- Holds the bearings on which a stone saw's cutting head turns about an upright axis.
- Datum: that axis, at the underside of the shelf that carries the housing.
- The shelf is 19 mm thick, with a 128 mm hole and six 9 mm holes on a 152 mm circle. A second shelf with the same large hole lies 138 to 157 mm up.
- Inside: two taper roller bearings 65 x 100 x 23, and below them a seal 75 x 100 x 10.
- An index plate hangs below on six M8 screws, on the same 152 mm circle, centred by its 129.1 mm hole.
- The shaft's collar, 120 mm in diameter, turns just under the housing, inside that plate.
- Load: a 155 kg head, with a tilting moment of about 650 N m.
- Slurry splashes from below. Make 40 a year.

Both bearing seats must share one axis, so the part is turned, from C45 hollow bar. The cups sit in 100 mm bores against shoulders 123 mm apart. Their backs face each other, which spreads the rollers' lines of pressure. With 141 mm between the cups' middles, 650 N m puts about 4.6 kN on each.

The barrel is 127 mm across and passes both shelves with 0.5 mm all round. A flange, 176 mm across and 20 mm thick, bolts up under the lower shelf. Twelve M8 threads on the 152 mm circle alternate between the shelf's screws and the index plate's.

A ring 129 mm across and 4 mm deep under the flange centres the index plate. Its 122 mm bore surrounds the shaft's collar with a 1 mm gap, which slows the slurry before the seal. The lower bore is 38 mm deep and takes seal and bearing in line. A sharp mouth would shave the seal's rubber as it is pressed in, so a lead-in, 1.5 mm long at 20° to the axis, opens it to 101.1 mm; it ends short of the seal, which sits 2 mm deep.

The part in CadQuery (millimetres):

```python
"""Swivel housing. Seats two 32013 taper roller bearings and a seal.
z = 0 is the flange's underside, 20 below the underside of the shelf."""

import cadquery as cq

HOUSING_BOLTS = 152
# the last point and the first make the seal's lead-in, at 20 degrees to the axis
HOUSING = [(50.55, 0), (61, 0), (61, -4), (64, -4), (64.5, -3.5), (64.5, 0), (88, 0), (88, 20), (63.5, 20), (63.5, 187), (62.5, 188), (50.5, 188), (50, 187.5), (50, 161), (45, 161), (45, 38), (50, 38), (50, 1.5)]


def turned(profile):
    """A half section (radius, height), turned about z."""
    return cq.Workplane("XZ").polyline(profile).close().revolve(360, (0, 0, 0), (0, 1, 0))


holes = (
    cq.Workplane("XY")
    .polarArray(HOUSING_BOLTS / 2, 0, 360, 12)
    .circle(8 / 2)
    .extrude(HOUSING[7][1])
)

result = turned(HOUSING).cut(holes)
```
